- Job: one of two long members that carry a robot's floor track, each directly under a guide rail.
- Datum: mid-length of the beam; heights are from the floor.
- Above: a welded deck plate 3,300 mm long, underside at 252.5 mm. The beam must stay within the deck's length.
- Inner side: four 100 x 100 mm cross-ties butt on at ±500 and ±1,500 mm, tops level with the deck's underside.
- Below: 160 mm square foot plates at the same four places, centred 20 mm outside the beam's middle. Plates and feet need at least 50 mm of height.
- Outer side of one beam: switch brackets, 188 to 208 mm up.
- Load: 12 kN from the carriage, at worst midway between two feet.
- Indoors, dust and oil mist.
- 120 a year.

The feet stand 1,000 mm apart, so 12 kN in the middle bends the beam with 12 x 1.0 / 4 = 3 kN m. The rail above needs stiffness more than strength.

I take a 100 x 200 x 5 hollow section in S235, standing upright. Stress is about 21 MPa and sag about 0.08 mm. Its 200 mm height fills the space under the deck and leaves 52.5 mm for the feet. The flat sides give ties and brackets a face to weld to, and the closed section resists twist from foot plates that sit off centre. Only the ties' top walls miss the flat: they face the beam's 10 mm corner radius. Each tie is therefore welded down its sides and along its bottom, and the deck holds the beams together above.

It is sawn to 3,260 mm, which keeps each end 20 mm inside the deck. There is nothing to drill. The ends stay open, so their edges are broken by 0.4 mm inside and out before welding and painting.

CAD program (OpenSCAD, mm):

```openscad
// Beam, along x from its mid-length. z = 0 is its underside, 52.5 mm above the floor.

$fn = 96;
eps = 0.01;

EDGE = 0.4;

BED_LENGTH = 3300;
BEAM = [100, 200, 5];
BEAM_LENGTH = BED_LENGTH - 40;

// Hull of the children, set at the corner centres of a rounded rectangle.
module oblong(length, width, radius) {
    hull()
        for (x = [-1, 1], y = [-1, 1])
            translate([x * (length / 2 - radius), y * (width / 2 - radius), 0])
                children();
}

// Rounded bar along z, chamfered round both ends.
module block(length, width, height, radius) {
    oblong(length, width, radius) {
        cylinder(h = height, r = radius - EDGE, center = true);
        cylinder(h = height - 2 * EDGE, r = radius, center = true);
    }
}

// Rounded bore along z, flared by a chamfer at both ends.
module pocket(length, width, height, radius) {
    oblong(length, width, radius)
        cylinder(h = height + 2 * eps, r = radius, center = true);
    for (end = [0, 1])
        mirror([0, 0, end])
            translate([0, 0, height / 2 - EDGE])
                oblong(length, width, radius)
                    cylinder(h = EDGE + eps, r1 = radius, r2 = radius + EDGE + eps);
}

module tube(size, length) {
    w = size[0];
    h = size[1];
    wall = size[2];
    translate([0, 0, h / 2])
        rotate([90, 0, 90])
            difference() {
                block(w, h, length, 2 * wall);
                pocket(w - 2 * wall, h - 2 * wall, length, wall);
            }
}

tube(BEAM, BEAM_LENGTH);
```
